Each arm of a folding six-rotor drone has a fixed inner part that joins the hub to the fold hinge. Design that part. Distances count outward from the aircraft's centre.

- Hub socket: 39.6 mm bore from 99 to 166 mm, with two M4 screws from above at 112 and 138 mm.
- A rubber collar on the hub's face, from 165 to 172 mm, is made to stretch over 40 mm.
- Hinge socket: 39.6 mm bore from 266 mm to a stop at 337 mm. M4 screws enter from four sides at 279 and 308 mm. A 1 mm rubber flange lies between the part and the stop.
- Two 4.5 mm leads and one 2.5 mm lead pass through, in a grommet made for a 36 mm bore.
- Load: 150 N upward at 800 mm.
- Outdoors, in rain. 6,000 a year, at low cost; the arm must come out for repair.

A 40 x 2 mm drawn tube in 6061-T6 gives the grommet its 36 mm bore and the rubber collar its 40 mm. It is sawn and faced to 237 mm, which leaves 1 mm for the rubber flange.

Drawn tube is not true enough for a close socket, so both ends are turned to 39.5 mm. That gives 0.1 mm of play, and 0.5 mm chamfers help them in.

The turned wall is 1.75 mm, only two and a half M4 threads, so ten holes take blind rivet nuts. The holes are countersunk to set the nut heads 0.45 mm below the turned surface, and the ends still slide into their bores.

The first row of holes at the hinge is the weakest place. There 150 N x 521 mm = 78 N m acts on about 1,450 mm3, which is 54 MPa before the holes' own stress peaks. Anodising protects the tube outdoors.

The bore's edge at the hinge stays sharp, as the grommet covers it. At the hub nothing does, and the leads would chafe on a sharp metal edge, so that edge is rounded to 0.5 mm before the tube is anodised.

The part in CadQuery (millimetres):

```python
"""Inner tube. Drawn tube; both ends are turned to fit their sockets. x counts outward from its hub end, 99 mm from the aircraft's centre; z is up."""

import cadquery as cq

LEAD_IN = 0.5
BORE_EDGE_R = 0.5  # at the hub end, where the leads touch bare metal
FACE_R = 166
WELL_R = 99
SPIGOT_D = 39.5  # the turned ends of an inner tube
HOOPS_R = (112, 125, 138, 151)
ROOT_SCREWS_R = HOOPS_R[::2]
TUBE_D = 40
TUBE_WALL = 2
TUBE_R = TUBE_D / 2
ROOT_R = WELL_R
GROMMET_SEAT = 1
RIVET_NUT_D = 6
RIVET_NUT_HEAD = 7.4
RIVET_NUT_TOP = 19.3
HINGE_R = 342  # the hinge's sizes count from its flange face
SLEEVE_L = 76
TUBE_STOP = -5
SLEEVE_SCREWS_X = (-63, -34)

INNER_TUBE_L = HINGE_R + TUBE_STOP - GROMMET_SEAT - ROOT_R
SPIGOTS_L = (FACE_R - ROOT_R + 0.5, SLEEVE_L + TUBE_STOP - GROMMET_SEAT + 0.5)  # at the hub and at the hinge
ROUND_THE_TUBE = [90 * k for k in range(4)]
RIVET_NUTS = [*[(r - ROOT_R, 0) for r in ROOT_SCREWS_R], *[(HINGE_R + x - ROOT_R, turn) for turn in ROUND_THE_TUBE for x in SLEEVE_SCREWS_X]]

spigot, bore, (root, hinge) = SPIGOT_D / 2, TUBE_R - TUBE_WALL, SPIGOTS_L
sink, rise = (RIVET_NUT_HEAD - RIVET_NUT_D) / 2, TUBE_R + 1 - RIVET_NUT_TOP

tube = (
    cq.Workplane("XY")
    .polyline([(0, bore), (0, spigot - LEAD_IN), (LEAD_IN, spigot), (root, spigot), (root + 1, TUBE_R), (INNER_TUBE_L - hinge - 1, TUBE_R),
               (INNER_TUBE_L - hinge, spigot), (INNER_TUBE_L - LEAD_IN, spigot), (INNER_TUBE_L, spigot - LEAD_IN), (INNER_TUBE_L, bore)])
    .close()
    .revolve(360, (0, 0, 0), (1, 0, 0))
    .faces("<X")
    .edges(cq.selectors.RadiusNthSelector(0))
    .fillet(BORE_EDGE_R)
)

rivet_nut = (
    cq.Workplane("XZ", origin=(0, 0, RIVET_NUT_TOP))
    .polyline([(0, -4), (RIVET_NUT_D / 2, -4), (RIVET_NUT_D / 2, -sink), (RIVET_NUT_HEAD / 2 + rise, rise), (0, rise)])
    .close()
    .revolve(360, (0, 0, 0), (0, 1, 0))
)
for x, turn in RIVET_NUTS:
    tube = tube.cut(rivet_nut.rotate((0, 0, 0), (1, 0, 0), turn).translate((x, 0, 0)))

result = tube
```
